A flanged ball nut has to push a sliding table, 3,500 N either way, and this part joins the two. The nut's body is 28 mm g6 in diameter and 35 mm long behind a flange with six 5.5 mm holes on a 38 mm circle, at 0, 45, 135, 180, 225 and 315 degrees from horizontal. The table's underside lies 20 mm above the screw's axis, in a channel 56 mm wide; four M5 screws come down through it, 24 mm apart along the axis and 40 mm across, reaching 8 mm below that face. The bed is 21.5 mm below the axis. The joint to the table has to let the nut find the screw's line before it is tightened. Quantity: 1,000 a year.

The nut needs a true pilot and a square face, so the 28 mm H7 bore, the flange face and the mounting face are milled in one set-up from 6061-T6. The block is then anodised with the bore plugged: a film of 0.01 mm would narrow the bore by about as much, and the nut's g6 body may have only 0.007 mm of play in it.

It is 52 mm wide, which leaves 2 mm on each side in the channel, and has no dowels: the play of the four table screws lets it settle on the screw's line sideways. In height the mounting face places it, and there the part as drawn misses the need: at 20 mm above the axis it just fills the space, so a housing that comes out high leaves no gap to shim and bends the screw down. The table's guides may be 0.1 mm out in height, and the milled heights of bearing block, channel and housing 0.03 mm each, 0.19 mm in all. The mounting face must therefore be milled 0.2 mm lower, 19.8 mm above the axis, and the gap shimmed over the whole face before the screws are tightened. Friction then carries the thrust. At 7 kN each, the screws hold 28 x 0.2 = 5.6 kN.

The 40 mm length resists tipping. Thrust 20 mm below the joint makes 70 N m, while the clamped face stays closed up to about 28 x 39 / 6 = 182 N m. At 40 mm high, the housing has 6 mm of wall above and below the bore and clears the bed by 1.5 mm.

The flange threads are 12 mm deep and the table threads 10 mm.

The model, in OpenSCAD:

```openscad
// Nut housing. The origin is on the screw's axis in the flange's face; y points up to the table.

$fn = 96;

PITCH = [[2.5, 0.45], [3, 0.5], [4, 0.7], [5, 0.8], [6, 1], [8, 1.25]];
TAP_DRILL = [[3, 2.5], [4, 3.3], [5, 4.2], [6, 5], [8, 6.8]];
EDGE = 0.5;
DRILL_PAST = 3;  // pitches that a tap drill goes past the thread
NUT_D = 28;
FLANGE_PCD = 38;
FLANGE_ANGLES = [0, 45, 135, 180, 225, 315];
FLANGE_SCREW = 5;
HOUSING_W = 52;
HOUSING_H = 40;
HOUSING_L = 40;
HOUSING_BEVEL = 6;
HOUSING_BORE = NUT_D;  // H7, the nut's pilot; the housing itself finds the screw's axis sideways in the play of its four screws
HOUSING_THREAD = 10;
FLANGE_THREAD = 12;
HOUSING_HOLES = [24, 40];  // along z, along x
HOUSING_SCREW = 5;
EPS = 0.01;

function drill_depth(size, thread) = thread + DRILL_PAST * lookup(size, PITCH);

// What a tapped hole takes away below z = 0.
module tapped_hole(size, thread) {
    drilled = drill_depth(size, thread);
    translate([0, 0, -thread])
        cylinder(d = size, h = thread + EPS);
    translate([0, 0, -drilled])
        cylinder(d = lookup(size, TAP_DRILL), h = drilled + EPS);
}

module outline() {
    x = HOUSING_W / 2;
    y = HOUSING_H / 2;
    polygon([
        [-x + HOUSING_BEVEL, -y], [x - HOUSING_BEVEL, -y],
        [x, -y + HOUSING_BEVEL], [x, y - EDGE],
        [x - EDGE, y], [-x + EDGE, y],
        [-x, y - EDGE], [-x, -y + HOUSING_BEVEL]
    ]);
}

// The outline's block, with both ends' edges chamfered.
module block() {
    hull() {
        linear_extrude(HOUSING_L)
            offset(delta = -EDGE)
                outline();
        translate([0, 0, EDGE])
            linear_extrude(HOUSING_L - 2 * EDGE)
                outline();
    }
}

// The bore, with a chamfer at each mouth.
module bore() {
    r = HOUSING_BORE / 2;
    rotate_extrude()
        polygon([
            [0, -EPS], [r + EDGE + EPS, -EPS],
            [r, EDGE], [r, HOUSING_L - EDGE],
            [r + EDGE + EPS, HOUSING_L + EPS], [0, HOUSING_L + EPS]
        ]);
}

difference() {
    block();
    bore();
    for (angle = FLANGE_ANGLES)
        rotate([0, 0, angle])
            translate([FLANGE_PCD / 2, 0, 0])
                rotate([180, 0, 0])
                    tapped_hole(FLANGE_SCREW, FLANGE_THREAD);
    for (i = [-1, 1], j = [-1, 1])
        translate([j * HOUSING_HOLES[1] / 2, HOUSING_H / 2, HOUSING_L / 2 + i * HOUSING_HOLES[0] / 2])
            rotate([-90, 0, 0])
                tapped_hole(HOUSING_SCREW, HOUSING_THREAD);
}
```
